Spray nozzles hang from a drone's boom, a 16 mm carbon tube with a thin wall that must not be drilled. Each nozzle body has a flat top, 22 x 30 mm, with two M3 threads 10 mm deep, placed 11.5 mm either side of the tube's axis, and weighs about 60 g with its cap and fittings; two halves, one above and one below the tube, are to hold it with M3 x 30 screws so that it neither slides nor turns, in constant contact with pesticide and fertiliser. That makes 1,600 halves a year.

Both halves are the same piece, one turned over. Its section is constant along the boom, so it is extruded in 6063, sawn to 22 mm, drilled and black anodised. A year's 1,600 pieces use about 35 m of bar plus saw cuts, and nothing needs milling.

Each half is 30 mm wide and 10 mm high, with a groove of 8 mm radius for the tube. That leaves 2.5 mm of metal over the tube. The flats stop 0.5 mm short of the tube's centre line, so a 1 mm gap stays between the halves and the screws squeeze the tube instead of closing metal on metal.

The 3.4 mm holes lie 11.5 mm from the axis, with 1.8 mm of wall on both sides. The screws pass 21 mm of clamp and reach 9 mm into the nozzle's threads, so the same two screws grip the boom and carry the nozzle. The long edges are rounded to 1 mm in the die.

CAD program (FreeCAD, mm):

```python
"""Nozzle clamp."""

import math

import FreeCAD as App
import Part
from FreeCAD import Vector

SIDES = (-1, 1)
CLEAR = {3: 3.4, 4: 4.5, 5: 5.5}
CLAMP_SPLIT = 1
BOOM_D = 16
HANGER_L = 22
HANGER_W = 30
HANGER_H = 10.5
HANGER_Y = 11.5


def saddle_section(width, height, tube):
    """Half of a split clamp, as extruded: the tube's axis at the origin."""
    r = 1  # corner radius
    m = r * (1 - math.sqrt(0.5))  # inset of a corner arc's midpoint
    y = width / 2
    bottom = CLAMP_SPLIT / 2
    bore = math.sqrt((tube / 2) ** 2 - bottom ** 2)  # half the bore's opening

    def line(a, b):
        return Part.LineSegment(Vector(0, *a), Vector(0, *b)).toShape()

    def arc(a, b, c):
        return Part.Arc(Vector(0, *a), Vector(0, *b), Vector(0, *c)).toShape()

    edges = [
        line((bore, bottom), (y - r, bottom)),
        arc((y - r, bottom), (y - m, bottom + m), (y, bottom + r)),
        line((y, bottom + r), (y, height - r)),
        arc((y, height - r), (y - m, height - m), (y - r, height)),
        line((y - r, height), (-y + r, height)),
        arc((-y + r, height), (-y + m, height - m), (-y, height - r)),
        line((-y, height - r), (-y, bottom + r)),
        arc((-y, bottom + r), (-y + m, bottom + m), (-y + r, bottom)),
        line((-y + r, bottom), (-bore, bottom)),
        arc((-bore, bottom), (0, tube / 2), (bore, bottom)),
    ]
    return Part.Face(Part.Wire(edges))


section = saddle_section(HANGER_W, HANGER_H, BOOM_D)
length = HANGER_L
holes = [(0, s * HANGER_Y) for s in SIDES]
d = CLEAR[3]

half = section.translated(Vector(-length / 2, 0, 0)).extrude(Vector(length, 0, 0))
for x, y in holes:
    half = half.cut(Part.makeCylinder(d / 2, HANGER_H + 2, Vector(x, y, -1)))

result = half
Part.show(result)
```
